All of a test rover's motor controllers stand on one upright panel on its frame, with circuit boards behind. Measure x from the panel's middle and height from the frame's top.

- Two 16 mm square posts behind, at x ±172: M5 screws at heights 45, 205 and 366. A base plate fills the space up to height 6.
- Twelve controllers, 70 × 56 mm and 113 g: x −107, 0, 107; heights 145, 211, 277, 343. Each has M3 screws at (−29, −22) and (29, 23) from its middle.
- Boards behind, centred at heights 175 and 268: press-in standoffs for 4.2 mm holes at x ±56 and ±132, 35 and 40 mm above and below centre.
- Cable bundles run down both sides of each column, and pass to the back near height 46 through rubber grommets: 32 × 58 mm at x −145 and 69, 76 × 58 at x −62. The controllers' signal leads go over the top edge instead, and are tied to the panel's back at height 366, x −151, −44 and 63.
- The controllers' screws must go in from the front only.
- One a year.

The boards hide most of the controllers' screws from behind, so nuts couldn't be reached there. The panel itself has to hold the threads. In 3 mm sheet an M3 thread has six turns, enough for controllers of 113 g, and 24 holes are tapped.

The panel is 360 mm wide, flush with the outer faces of the posts, and reaches from height 7 to 378. It clears the base plate by 1 mm and covers the top row of controllers, which ends at 371.

Cables are tied straight to the sheet. Pairs of 3 by 6 mm slots stand 44 mm either side of each column, one pair on each side for every controller, with three more pairs along the top. They cost only cutting time and save separate clips. Two pairs, at x ±63, stand at height 219, 2 mm above the others of their row. At 217 a slot's corner would lie 4.3 mm from the centre of the standoff at x ±56 and height 210, and a press-in standoff of this size wants about 6 mm, or the sheet bulges into the slot and grips it poorly. At 219 there are 6.2 mm to the standoffs below and above. The three windows have 8 mm corners for their grommets.

With some hundred openings and no bend, this is laser work in 5052. The panel is then tapped and painted.

The part in FreeCAD (millimetres):

```python
"""Rack panel, drawn lying flat and seen from the front: y is the height above the frame's top, and the front face is z = 0."""

import FreeCAD as App
import Part
from FreeCAD import Vector

RACK_L = 360
RACK_H = 378
PANEL_T = 3
POST = 16
RACK_BASE_T = 6
RACK_POSTS = [(-PANEL_T - POST / 2, way * (RACK_L - POST) / 2) for way in (-1, 1)]
PANEL_SCREW_H = (45, 205, 366)
COLUMNS = [107 * k for k in (-1, 0, 1)]
ROWS = [145 + 66 * k for k in range(4)]
AMP_SCREWS = [(-29, -22), (29, 23)]
TRUNK_OUT, TRUNK_DROP, TOP_TIE_H = 44, 60, 366
TIE_LIFT, LIFTED_TIES = 2, [(59, 217), (67, 217)]  # on both sides of the middle: keeps these slots off the boards' standoffs
WINDOW_W, WIDE_WINDOW_W, WINDOW_H, WINDOW_R, WINDOW_AT = 32, 76, 58, 8, 46  # wires to the back
WINDOWS, WIDE_WINDOW = [(x - TRUNK_OUT + 6, WINDOW_AT) for x in COLUMNS[::2]], (-62, WINDOW_AT)
FUSE_BOARD, FUSE_BOARD_H = (280, 80), 175
CONTROL_BOARD, CONTROL_BOARD_H = (280, 90), 268
BOARD_EDGE = 5
RACK_BOARD_POSTS = (-132, -56, 56, 132)
CLEAR = {3: 3.4, 4: 4.5, 5: 5.5, 6: 6.6, 8: 9, 10: 11, 12: 13}
STANDOFF_HOLE = 4.2


def block(x, y, width, height):
    """A block as thick as the panel, centred on x, y."""
    return Part.makeBox(width, height, PANEL_T, Vector(x - width / 2, y - height / 2, -PANEL_T))


def rounded_block(x, y, width, height, radius):
    """A block with its four upright edges rounded."""
    shape = block(x, y, width, height)
    upright = [e for e in shape.Edges if e.BoundBox.ZLength > PANEL_T / 2]
    return shape.makeFillet(radius, upright)


def holes(places, d, depth):
    """Holes that go down from each place."""
    return [Part.makeCylinder(d / 2, depth, Vector(x, y, -depth)) for x, y in places]


def board_holes(size, columns):
    return [(x, way * (size[1] / 2 - BOARD_EDGE)) for x in columns for way in (-1, 1)]


ties = [(x + way * TRUNK_OUT + side, y - TRUNK_DROP) for x in COLUMNS for y in ROWS for way in (-1, 1) for side in (-4, 4)]
ties += [(x - TRUNK_OUT + side, TOP_TIE_H) for x in COLUMNS for side in (-4, 4)]
ties = [(x, y + TIE_LIFT * ((abs(x), y) in LIFTED_TIES)) for x, y in ties]

panel = rounded_block(0, (RACK_H + RACK_BASE_T + 1) / 2, RACK_L, RACK_H - RACK_BASE_T - 1, 3)

cuts = [block(x, y, 3, 6) for x, y in ties]
cuts += [rounded_block(x, y, WINDOW_W, WINDOW_H, WINDOW_R) for x, y in WINDOWS]
cuts.append(rounded_block(*WIDE_WINDOW, WIDE_WINDOW_W, WINDOW_H, WINDOW_R))
cuts += holes([(y, h) for _, y in RACK_POSTS for h in PANEL_SCREW_H], CLEAR[5], PANEL_T)
cuts += holes([(x + u, y + v) for x in COLUMNS for y in ROWS for u, v in AMP_SCREWS], 3, PANEL_T)
for size, h in ((FUSE_BOARD, FUSE_BOARD_H), (CONTROL_BOARD, CONTROL_BOARD_H)):
    cuts += holes([(x, h + y) for x, y in board_holes(size, RACK_BOARD_POSTS)], STANDOFF_HOLE, PANEL_T)

result = panel.cut(cuts)
Part.show(result)
```
